Three places in the robot's wrist use the same slim bearing, 90 × 106 × 8, and each needs its outer race held in its seat. One design should serve all three, so 360 a year.

Measure from the bearing's open face outwards. The race stands 0.2 mm out of its seat. Round it, the seat's face has eight M3 threads on a 112 circle, one of them at 0°, 7 deep. The tightest of the three recesses is 118.6 across. Through the middle turns a shoulder 95 across, and from 8 mm on, a gear 112 across turns over the ring and its screw heads.

At the tool, the bearing takes 120 N m of overturning moment with acceleration. The worst load is on the sleeve that drives the tool flange, which hangs on one such bearing. At the flange's peak torque of 60 N m, 1.18 kN on the sleeve's spur gear, 95 mm from the bearing, makes 112 N m, and its bevel gear adds up to 32: 144 N m in all. Everything runs in grease.

A flat ring does this, so it is laser-cut from 4 mm S355 sheet with no machining. With M3 heads 3 high, the stack is 7 mm and stays 1 mm off the turning gear.

The ring is 101 across inside. It laps the 106 race by 2.5 mm all round and clears the turning shoulder by 3. Outside it is 117.6, which leaves 0.5 all round in the tightest recess. The eight 3.4 mm holes lie on the 112 circle.

Because the race stands 0.2 proud, the ring bears on the bearing first, and the screws' pull goes into it. At 144 N m the most loaded screw sees 4 × 144 / (8 × 0.112) = 643 N. On an M3's 5 mm² that is 129 MPa. The screws pull 3 mm outside the race's edge, so the ring tips a little as they are tightened. At about 1.4 kN a screw its rim lands on the seat, and of a 3 kN pull some 2.1 kN reaches the race, well over the 643 N. The tipping stresses the ring to about 280 MPa, under S355's 355, but beside each hole only 4.9 mm of its 8.3 mm width is left, and the stress there passes 400. The surface yields there at the first tightening. That does no harm: the section bears 7 N m before it yields right through, the tipping bends it with under 6, and the tipping ends when the rim lands. The zinc finish protects the ring in storage.

The model, in build123d:

```python
"""Clamp ring 90."""

import functools
import math
from typing import NamedTuple
from build123d import *

PITCH = {3: 0.5, 4: 0.7, 5: 0.8, 6: 1, 8: 1.25, 10: 1.5, 12: 1.75, 16: 2}
CLEAR = {3: 3.4, 4: 4.5, 5: 5.5, 6: 6.6, 8: 9, 10: 11, 12: 13.5, 16: 17.5, 20: 22}
BEARING_90 = (45, 53)
BEARING_120 = (60, 68)
SHOULDER_OUT = 2.5
CLAMP_RING_T = 4


def sin(degrees):
    return math.sin(math.radians(degrees))


def cos(degrees):
    return math.cos(math.radians(degrees))


def tan(degrees):
    return math.tan(math.radians(degrees))


def polar(r, angle):
    return (r * cos(angle), r * sin(angle))


def bolt_circle(count, r, first=None):
    """Evenly spaced points; unless told otherwise they straddle the x axis."""
    first = 180 / count if first is None else first
    return [polar(r, first + k * 360 / count) for k in range(count)]


def outline(*corners):
    """A face through corners (x, y) or (x, y, corner radius)."""
    points = [Vector(c[0], c[1]) for c in corners]
    edges, ends = [], []
    for k, (p, corner) in enumerate(zip(points, corners)):
        radius = corner[2] if len(corner) > 2 else 0
        back, on = (points[k - 1] - p).normalized(), (points[(k + 1) % len(points)] - p).normalized()
        half = math.acos(max(-1, min(1, back.dot(on)))) / 2
        ends.append((p + back * radius / math.tan(half), p + on * radius / math.tan(half)) if radius else (p, p))
        if radius:
            edges.append(Edge.make_three_point_arc(ends[k][0], p + (back + on).normalized() * radius * (1 / math.sin(half) - 1), ends[k][1]))
    edges += [Edge.make_line(a[1], b[0]) for a, b in zip(ends, ends[1:] + ends[:1]) if (a[1] - b[0]).length > 1e-6]
    face = Face(Wire.combine(edges, 1e-5)[0])
    return face if face.normal_at().Z > 0 else -face


def half_section(profile, chamfer_by=0):
    """The face of a profile [(r, z) or (r, z, radius), ...], its square outside corners chamfered."""
    points = [Vector(p[0], p[1]) for p in profile]
    hand = sum(a.cross(b).Z for a, b in zip(points, points[1:] + points[:1]))
    corners = []
    for k, p in enumerate(points):
        back, on = points[k - 1] - p, points[(k + 1) % len(points)] - p
        square = abs(back.normalized().dot(on.normalized())) < 0.2 and on.cross(back).Z * hand > 0
        if chamfer_by and square and p.X > 0 and len(profile[k]) == 2 and min(back.length, on.length) > 2.9 * chamfer_by:
            corners += [tuple(p + way.normalized() * chamfer_by)[:2] for way in (back, on)]
        else:
            corners.append(profile[k])
    return outline(*corners)


def turn(profile, plane=Plane.XY, mode=Mode.ADD, chamfer_by=0):
    """Revolves a profile about the plane's normal."""
    revolve(plane.location * Plane.XZ.location * half_section(profile, chamfer_by), Axis(plane.origin, plane.z_dir), mode=mode)


def ring(r0, r1, z0, z1):
    return [(r0, z0), (r1, z0), (r1, z1), (r0, z1)]


class Holes(NamedTuple):
    """A pattern of like holes, from level `mouth` to level `end` along a plane's normal."""
    plane: Plane
    at: list
    mouth: float
    end: float
    d: float  # the hole's diameter, or the thread's
    kind: str = "through"  # "through", "blind", "tapped" (blind), "tapped through", "reamed" (blind) or "reamed through"
    sink: tuple = (0, 0)  # counterbore: diameter, depth
    fine: float = 0  # pitch, if not the coarse one

    @property
    def pitch(self):
        return self.fine or PITCH[self.d]

    @property
    def drill(self):
        if "tapped" not in self.kind:
            return self.d - 0.2 * ("reamed" in self.kind)
        core = self.d - self.pitch + 0.02
        return round(core, 1) if core < 13 else round(2 * core) / 2

    @property
    def depth(self):
        return abs(self.end - self.mouth)

    @property
    def drilled_depth(self):
        return self.depth + {"tapped": 2 * self.pitch if self.kind == "tapped" else 0, "reamed": 0.5}.get(self.kind, 0)

    def mouths(self, deeper=0):
        """A place at each mouth, with +z out of the hole."""
        flip = Rot(180 * (self.end > self.mouth), 0, 0)
        return [self.plane.location * Pos(x, y, self.mouth) * flip * Pos(0, 0, -deeper) for x, y in self.at]

    @property
    def seats(self):
        """Where the screws' heads bear."""
        return self.mouths(self.sink[1])

    @property
    def threads(self):
        return [{"male": False, "d": self.d, "pitch": self.pitch, "from": list(a.position), "to": list(b.position)}
                for a, b in zip(self.mouths(), self.mouths(self.depth))]


def drill(*patterns):
    """Cuts the holes; a blind one ends in the point of a 140 degree drill."""
    tools = []
    for holes in patterns:
        r, (sink_d, sunk), deep = holes.d / 2, holes.sink, holes.drilled_depth
        profile = [(0, 0), *([(sink_d / 2, 0), (sink_d / 2, -sunk), (r, -sunk)] if sunk else [(r, 0)]), (r, -holes.depth)]
        if "through" in holes.kind:
            profile += [(0, -holes.depth)]
        else:
            profile += [(holes.drill / 2, -holes.depth), (holes.drill / 2, -deep)] * (holes.kind != "blind") + [(0, -deep - holes.drill / 2 * tan(20))]
        tool = Solid.revolve(Plane.XZ * outline(*profile), 360, Axis.Z)
        tools += [place * tool for place in holes.mouths()]
    add(tools, mode=Mode.SUBTRACT)


CLAMP_RINGS = {BEARING_90: (58.8, bolt_circle(8, 56, 0)), BEARING_120: (74.5, bolt_circle(12, 71.5, 0))}  # outside, screws


def clamp_holes(bearing):
    return Holes(Plane.XY, CLAMP_RINGS[bearing][1], CLAMP_RING_T, 0, CLEAR[3])


def flat_ring(r0, r1, thickness, *holes):
    with BuildPart() as piece:
        turn(ring(r0, r1, 0, thickness))
        if holes:
            drill(*holes)
    return piece.part


@functools.cache
def make_clamp_ring(bearing):
    """It holds a bearing's outer ring in its seat."""
    return flat_ring(bearing[1] - SHOULDER_OUT, CLAMP_RINGS[bearing][0], CLAMP_RING_T, clamp_holes(bearing))


result = make_clamp_ring(BEARING_90)
```
